Two lugs under a boom take the push of the ram that raises it. Design one lug; both are to be the same part.

- The boom is a 120 mm square steel tube with a flat underside. The lugs are welded to it.
- The ram's pin is 25 mm in diameter and lies 45 mm below the underside.
- The ram pushes with up to 50 kN, shared by the two lugs. As the boom moves, the push leans from 27° toward the tail to 52° toward the nose, measured from square to the tube.
- A keeper for the pin is held by an M8 screw, 58 mm behind the pin and level with it.
- An M8 earthing screw sits 191 mm behind the pin and 3 mm lower.
- 240 lugs a year, outdoors.

Each lug takes 25 kN. In 8 mm plate the 25 mm pin presses its hole with 25,000 / (25 × 8) = 125 MPa, well inside what S355 bears, so no boss is needed. The lug is a flat laser-cut plate with 32 mm of radius round the pin.

The leaning push decides the foot. At 52° toward the nose its line meets the tube 45 × tan 52° = 58 mm ahead of the pin, and at the other end 23 mm behind it. The foot starts 118 mm ahead, so the push always lands within it and the lug isn't pried off the tube.

Behind the pin the foot runs on for 262 mm, which gives the earthing screw its place. The whole weld line is 380 mm long.

Both lugs carry both M8 threads, so either fits either side. The pin holes are reamed in line after welding.

The model, in CadQuery:

```python
"""Ram lug. The origin is the boom's pivot, 352 behind the ram's pin and level with it; +x runs to the tail, +y up to the tube."""

import math
import cadquery as cq

PLATE = 8
BOOM_Z = 105
TUBES = [(120, -760, 170), (100, -820, 160), (80, -990, 150)]  # size, front, rear
RAM_HEAD = (-352, 0)
LUG_SCREW = (-161, -3)
KEEPER_L = 58
PIN = (25, 28)


def sin(angle):
    return math.sin(math.radians(angle))


def cos(angle):
    return math.cos(math.radians(angle))


def polar(length, angle):
    return length * cos(angle), length * sin(angle)


def belt(*circles):
    """The outline of a belt laid anticlockwise round (x, y, radius) circles, from a first one of no radius."""
    ways = []
    for (x0, y0, r0), (x1, y1, r1) in zip(circles, circles[1:] + circles[:1]):
        ways.append(math.degrees(math.atan2(y1 - y0, x1 - x0) - math.asin((r1 - r0) / math.hypot(x1 - x0, y1 - y0))) - 90)
    outline = cq.Workplane("XY").moveTo(*circles[0][:2])
    for k, (x, y, r) in enumerate(circles[1:], 1):
        if r:
            turn = (ways[k] - ways[k - 1]) % 360
            start, middle, end = (
                (x + dx, y + dy) for dx, dy in (polar(r, ways[k - 1] + turn * part) for part in (0, 0.5, 1))
            )
            outline = outline.lineTo(*start).threePointArc(middle, end)
        else:
            outline = outline.lineTo(x, y)
    return outline.close()


under = BOOM_Z - TUBES[0][0] / 2
lug = (
    belt((-90, under, 0), (-470, under, 0), (*RAM_HEAD, 32), (-180, -18, 24))
    .extrude(PLATE)
    .pushPoints([RAM_HEAD])
    .circle(PIN[0] / 2)
    .cutThruAll()
    .pushPoints([LUG_SCREW, (RAM_HEAD[0] + KEEPER_L, RAM_HEAD[1])])
    .circle(4)
    .cutThruAll()
)

result = lug
```
